- Drives a toothed belt from a shaft coupled to the motor of a small actuator, at 3,000 rpm and up to 0.14 N m.
- Belt: 2GT, 2 mm pitch, 6 mm wide, endless. The driven pulley has 24 grooves and side flanges, and must turn at the same speed.
- Datum: rear face of the shaft's last bearing, z = 0. The belt's middle runs at z 5.4.
- Shaft: 5 mm, ending at z 8.9, with a flat 0.5 mm deep from z 1.9 to its end.
- The bearing's inner ring is 6.9 mm outside. This piece must bear on it and so hold the shaft endways.
- Up to z 0.9 it passes through a fixed 9.5 mm hole. A fixed face lies at z 0.9, and the case's cover at z 14.9.
- The belt is already in place when motor and pulley are slid in along the axis.
- 3,000 a year.

Equal speed means 24 grooves: pitch diameter 15.28 mm, 14.77 mm over the tips. The belt pulls 140 / 7.64 = 18 N, so aluminium is enough. Toothed 2GT bar can be bought, so I saw slugs from it and only turn, ream and tap them; no teeth are cut here.

Since the pulley slides into a waiting belt it has no flanges, and the outer end is chamfered to 13.8 mm. The driven pulley's flanges keep the belt in track. The toothed part is 7 mm wide, 0.5 mm more than the belt on each side, from z 1.9 to 8.9.

In front of it a boss 6.8 mm across and 1.9 mm long reaches through the fixed hole and bears on the inner ring only. It also keeps the teeth 1 mm off the fixed face.

One M3 set screw on the shaft's flat takes the torque. At 4 mm long it ends 6 mm from the axis, below the grooves' 6.6 mm floor, so the belt never touches it. The piece is anodised.

The model, in CadQuery:

```python
"""Motor pulley. Without flanges and chamfered, so that it slides into the belt's loop.

Here z = 0 is the front end of the toothed part, which lies at z 1.9 from the bearing's rear face.
"""

import cadquery as cq
from math import hypot, pi, sqrt

EDGE, LEAD_IN = 0.3, 0.5


def shaft(d, z0, z1, c0=0, c1=0):
    """One diameter of a turned outline, chamfered by c0 and c1 at its ends."""
    return [(d - 2 * c0, z0)] * bool(c0) + [(d, z0 + c0), (d, z1 - c1)] + [(d - 2 * c1, z1)] * bool(c1)


def bore(d, z0, z1, c0=0, c1=0):
    """One diameter of a bored outline, with lead-ins c0 and c1."""
    return [(2 * d - size, z) for size, z in shaft(d, z0, z1, c0, c1)]


BODY_L = 288
SHAFT_BEARING = (5, 11, 5)
BELT_X = 299
BELT_PITCH = 2
BELT_BACK = 0.6
TEETH = 24
PITCH_D = TEETH * BELT_PITCH / pi
PULLEY_D, PULLEY_W = round(PITCH_D - 0.51, 2), 7
PULLEY_X = BELT_X - PULLEY_W / 2
TOOTH_H, TOOTH_TIP_R, TOOTH_FLANK_R, TOOTH_ROOT_R = 0.75, 0.555, 1, 0.15  # the round 2GT tooth
TOOTH_PLAY = 0.02  # the pulleys' grooves are so much larger all round
MOTOR_SHAFT_D = 5
SET_SCREW = 3
MOTOR_STEP = 4.5
BRAKE_HOUSING_L = 42
MOTOR_X = BODY_L + MOTOR_STEP - BRAKE_HOUSING_L
BRAKE_FLOOR_Z = 33
SHAFT_BEARING_Z = BRAKE_FLOOR_Z + 0.1  # the brake keeps the bearings in their seat without squeezing them
SHAFT_SEAT_END = SHAFT_BEARING_Z + 2 * SHAFT_BEARING[2]
PULLEY_Z = PULLEY_X - MOTOR_X
PULLEY_BOSS_D, PULLEY_BOSS_L = 6.8, PULLEY_Z - SHAFT_SEAT_END  # the boss and a shoulder on the shaft, ahead of the bearings, hold the shaft endways
MOTOR_PULLEY_OUTSIDE = shaft(PULLEY_BOSS_D, -PULLEY_BOSS_L, 0) + shaft(PULLEY_D + 1, 0, PULLEY_W, 0, 2 * LEAD_IN)


def section(outside, inside):
    """Half section of a turned piece: its outside and its inside."""
    points = [(d / 2, z) for d, z in outside + inside[::-1]]
    return cq.Workplane("XZ").polyline(points).close()


def tooth(play=0.0):
    """A belt tooth, or with play its groove, at the rim of a pulley on +X: a round tip between two arched flanks."""
    rim, tip_r, flank_r = PULLEY_D / 2, TOOTH_TIP_R + play, TOOTH_FLANK_R + play
    tip_x = rim - TOOTH_H + TOOTH_TIP_R
    aside = sqrt((flank_r - tip_r) ** 2 - (rim - tip_x) ** 2)
    half = flank_r - aside
    reach = tip_r / (flank_r - tip_r)
    joint_x, joint_y = tip_x - (rim - tip_x) * reach, aside * reach
    return (
        cq.Workplane("XY")
        .moveTo(rim + BELT_BACK / 2, half)
        .lineTo(rim, half)
        .tangentArcPoint((joint_x, joint_y), relative=False)
        .threePointArc((tip_x - tip_r, 0), (joint_x, -joint_y))
        .tangentArcPoint((rim, -half), relative=False)
        .lineTo(rim + BELT_BACK / 2, -half)
        .close()
    )


groove = tooth(TOOTH_PLAY).extrude(PULLEY_W, both=True).val()

toothed = (
    cq.Workplane("XY")
    .circle(PULLEY_D / 2)
    .extrude(PULLEY_W, both=True)
    .polarArray(0, 0, 360, TEETH)
    .eachpoint(lambda loc: groove.moved(loc), combine="cut")
    .edges("|Z")
    .filter(lambda e: hypot(e.Center().x, e.Center().y) > PULLEY_D / 2 - TOOTH_PLAY)
    .fillet(TOOTH_ROOT_R)
)

turned = section(
    MOTOR_PULLEY_OUTSIDE, bore(MOTOR_SHAFT_D, -PULLEY_BOSS_L, PULLEY_W, EDGE, EDGE)
).revolve(360, (0, 0, 0), (0, 1, 0))

set_screw_hole = (
    cq.Workplane("XZ", origin=(0, 0, PULLEY_W / 2))
    .circle(SET_SCREW / 2)
    .extrude(-PULLEY_D)
)

result = toothed.intersect(turned).cut(set_screw_hole)
```
